- Anchors a steel rope to the tail of a sludge crawler. The rope takes the pull of the hose bundle and recovers a dead machine.
- It stands on the rear face of an upright tail plate, 8 mm thick, of stainless steel 304. Datum: that face, on the machine's centre plane, 240 mm above the ground.
- The plate is free from 45 mm below the datum to 75 mm above it, where the slurry outlet begins. Nothing stands behind it for 100 mm.
- The rope ends in a shackle with a pin of up to 20 mm.
- Worst load: 2,240 N, the drag at which the tracks slip, straight back or sideways.
- Sewage, grit, and hosing down.
- 60 a year.

A sideways pull decides this lug, since a flat plate is weak that way. I cut it from 15 mm grade 304, which welds to the tail plate without a change of metal.

The root is 72 mm high and the hole lies 35 mm out. A sideways pull runs along the shackle's pin, so the shackle can't swing round to it and lengthens the lever: a long one with a 20 mm pin holds the rope some 80 mm beyond the hole. The root then sees 2,240 x (35 + 80) / (72 x 15² / 6) = 95 MPa, against a yield of about 205. Across the hole, where only 2 x 17 mm of the height is left, it is worse: 2,240 x 80 / (34 x 15² / 6) = 141 MPa, which leaves nearly a third of the yield in hand. A 10 mm plate would see 215 MPa at the root and 316 across the hole, about 54% over yield, and could bend. Straight back, the two sides of the hole have about 17 x 15 mm each, so the stress there is only 4 MPa.

The hole is 22 mm, for a 20 mm pin with play. The outline tapers from 72 to 44 mm towards the tip, because the bending falls off outwards, and the outer corners have an 18 mm radius so that rope and hoses don't catch. It is one laser outline with no further machining.

The part in FreeCAD (millimetres):

```python
"""Tow lug, drawn lying flat: x = 0 is the tail plate's rear face and the lug runs toward -x, y points up from the datum, and z = 5 is the machine's centre plane."""

import FreeCAD as App
import Part
from FreeCAD import Vector

# takes the tether's steel rope
z = -2.5  # half of the 15 mm lies on each side of the centre plane
points = [(0, -36), (0, 36), (-62, 22), (-62, -22)]
outline = Part.makePolygon([Vector(x, y, z) for x, y in points + points[:1]])
lug = Part.Face(outline).extrude(Vector(0, 0, 15))  # for a sideways pull, which the shackle carries 80 beyond the hole

corners = [e for e in lug.Edges if e.BoundBox.ZLength > 14 and e.CenterOfMass.x < -61]
lug = lug.makeFillet(18, corners)
lug = lug.cut(Part.makeCylinder(22 / 2, 17, Vector(-35, 0, z - 1)))

result = lug
Part.show(result)
```
